On the left of a small four-rotor aircraft, an upright plate guards the camera and carries one side of it. We need 400 a year.

Take x rearward from the flight board's centre and height from the floor's underside. The floor fills heights 0 to 3 mm, the top plate 30 to 32. Both have 1.6 mm wide slots in line: one closed, x = -45.0 to -38.8 with round ends, and one open at the front edge, x = -52.9, ending round at -49.6. A post's front face is at x = -34.25.

The camera hangs in a soft plug centred at x = -49.1, height 17. The plug's neck is an oval of 15.5 × 10.7 mm, its long axis rising 30° rearward, and its flange lies on the inner face.

The plate must reach at least 10 mm ahead of the floor and take 50 N sideways at its front without a lasting bend. Keep it light. No fibres when broken.

The slots suggest a 1.5 mm plate with 0.1 mm of play. Its tabs fill the depth of floor and top plate, and its shoulders stand 27 mm apart, so the two plates trap it and it needs no screws. Round reliefs at the tabs' roots let the shoulders seat.

The side knock calls for strength at low weight without fibres: aluminium 7075-T6, milled. A pocket in the inner face leaves a 0.35 mm skin. The nose, which takes the blow up to 12.8 mm ahead of the floor, stays solid, and the pocket's upper and lower rims widen toward it. The 50 N case is still to be tested.

The window is 15.4 × 10.6 mm, 0.05 mm smaller all round than the plug, and keeps at least a 0.8 mm wall for the flange to bear on. A V notch in the rear edge takes out more metal. There is also a 4.2 mm hole beneath the window.

The part in CadQuery (millimetres):

```python
"""Left camera plate. Its pocketed face, at z = 0, looks at the camera."""

import math
import cadquery as cq

FLOOR_T = 3.0
TOP_T = 2.0
CHEEK_T = 1.5  # camera plates
STANDOFF_L = 27.0
CUTTER_R = 0.8  # least inside radius of a routed edge
TIP_R = 0.3  # where two routed curves meet
NOSE_X = -52.9
TAB_X, TAB_L = -41.9, 5.0
NOTCH_X = -50.2  # rear face of the camera plates' nose tabs, which lie in open slots
RELIEF_OFF = 0.55
CHEEK_REAR_X, CHEEK_BROW_R = -35.5, 3.0
CHEEK_NOSE = [(-62.8, 22.4, 4), (-66.3, 10.0, 5), (-56.0, 0, 4)]
CHEEK_NOTCH = [(CHEEK_REAR_X, 8.3, 1), (-39.8, 12.2, 1), (CHEEK_REAR_X, 20.0, 1)]
CHEEK_HOLE_AT, CHEEK_HOLE = (-55.0, 5.1), 4.2
OVAL_AT, OVAL_TILT = (-49.1, 17.0), 30.0
OVAL_L, OVAL_W, OVAL_END_R = 15.4, 10.6, 4.1
WALL, SKIN = 0.8, 0.35
LEAST_POCKET = 1.0
CHEEK_POCKET_X, CHEEK_POCKET_IN = (-51.0, -47.5), 0.3  # behind the solid nose, below and above; clear of the tabs' reliefs
CHEEK_HAUNCH = (2.5, 1.0)  # the rims widen so much from the rear tabs to the nose, below and above


def rounded(corners):
    """A closed outline through corners (x, y, radius), with a tangent arc in each corner."""
    arcs = []
    for before, (x, y, radius), after in zip([corners[-1], *corners], corners, [*corners[1:], corners[0]]):
        at = cq.Vector(x, y)
        a, b = (cq.Vector(*before[:2]) - at).normalized(), (cq.Vector(*after[:2]) - at).normalized()
        if radius:
            half = a.getAngle(b) / 2
            back = radius / math.tan(half)
            arcs.append((at + a * back, at + (a + b).normalized() * (radius / math.sin(half) - radius), at + b * back))
        else:
            arcs.append((at,))
    outline = cq.Workplane("XY").moveTo(arcs[0][-1].x, arcs[0][-1].y)
    for arc in [*arcs[1:], arcs[0]]:
        outline = outline.lineTo(arc[0].x, arc[0].y)
        if len(arc) == 3:
            outline = outline.threePointArc(arc[1], arc[2])
    return outline.close()


def oval(grow=0.0):
    """The camera window: an oval of four tangent arcs."""
    a, b, end_r = OVAL_L / 2 + grow, OVAL_W / 2 + grow, OVAL_END_R + grow
    side_r = ((a - end_r) ** 2 + b ** 2 - end_r ** 2) / (2 * (b - end_r))
    joint = cq.Vector(a - end_r, 0) + cq.Vector(a - end_r, side_r - b).normalized() * end_r
    x, y = joint.x, joint.y
    return (
        cq.Workplane("XY")
        .transformed(rotate=(0, 0, OVAL_TILT), offset=(*OVAL_AT, 0))
        .moveTo(x, -y)
        .threePointArc((a, 0), (x, y))
        .threePointArc((0, b), (-x, y))
        .threePointArc((-a, 0), (-x, -y))
        .threePointArc((0, -b), (x, -y))
        .close()
    )


def cheek_blank():
    """x as in the frame, y up from the floor's underside."""
    low, high = FLOOR_T, FLOOR_T + STANDOFF_L
    top, tab_front, tab_rear = high + TOP_T, TAB_X - TAB_L / 2, TAB_X + TAB_L / 2
    blank = rounded([
        (NOTCH_X, high, 0), (NOTCH_X, top, TIP_R), (NOSE_X, top, CHEEK_BROW_R), *CHEEK_NOSE, (NOTCH_X, 0, TIP_R), (NOTCH_X, low, 0),
        (tab_front, low, 0), (tab_front, 0, TIP_R), (tab_rear, 0, TIP_R), (tab_rear, low, 0),  # lower tab
        (CHEEK_REAR_X, low, TIP_R), *CHEEK_NOTCH, (CHEEK_REAR_X, high, TIP_R),
        (tab_rear, high, 0), (tab_rear, top, TIP_R), (tab_front, top, TIP_R), (tab_front, high, 0)]).extrude(CHEEK_T)
    # Dog-bone reliefs at the tabs' roots let the shoulders seat
    roots = (NOTCH_X + RELIEF_OFF, tab_front - RELIEF_OFF, tab_rear + RELIEF_OFF)
    reliefs = [(x, y) for x in roots for y in (low - RELIEF_OFF, high + RELIEF_OFF)]

    def relief_mouth(edge):
        """Whether an upright edge is one at which a relief breaks out of the outline."""
        at = edge.Center()
        return any(
            abs(math.hypot(at.x - x, at.y - y) - CUTTER_R) < 1e-4 and abs(at.y - y) > RELIEF_OFF / 2
            for x, y in reliefs
        )

    return (
        blank.cut(cq.Workplane("XY").pushPoints(reliefs).circle(CUTTER_R).extrude(CHEEK_T))
        .edges("|Z")
        .filter(relief_mouth)
        .fillet(TIP_R)
    )


def cheek_pocket():
    """What a cutter reaches that stays a wall away from the rims and the window."""
    low, high = FLOOR_T + CHEEK_POCKET_IN, FLOOR_T + STANDOFF_L - CHEEK_POCKET_IN
    depth = CHEEK_T - SKIN
    field = rounded([(CHEEK_POCKET_X[0], low + CHEEK_HAUNCH[0], 0), (TAB_X, low, 0), (CHEEK_REAR_X, low, 0), *CHEEK_NOTCH,
                     (CHEEK_REAR_X, high, 0), (TAB_X, high, 0), (CHEEK_POCKET_X[1], high - CHEEK_HAUNCH[1], 0)])
    reach = field.offset2D(-WALL - CUTTER_R).extrude(depth).cut(oval(WALL + CUTTER_R).extrude(depth))
    return (
        reach.faces("<Z")
        .filter(lambda f: f.Area() > LEAST_POCKET)
        .wires()
        .toPending()
        .offset2D(CUTTER_R)
        .extrude(depth, combine=False)
    )


result = (
    cheek_blank()
    .cut(oval().extrude(CHEEK_T))
    .cut(cheek_pocket())
    .cut(cq.Workplane("XY").moveTo(*CHEEK_HOLE_AT).circle(CHEEK_HOLE / 2).extrude(CHEEK_T))
)
```
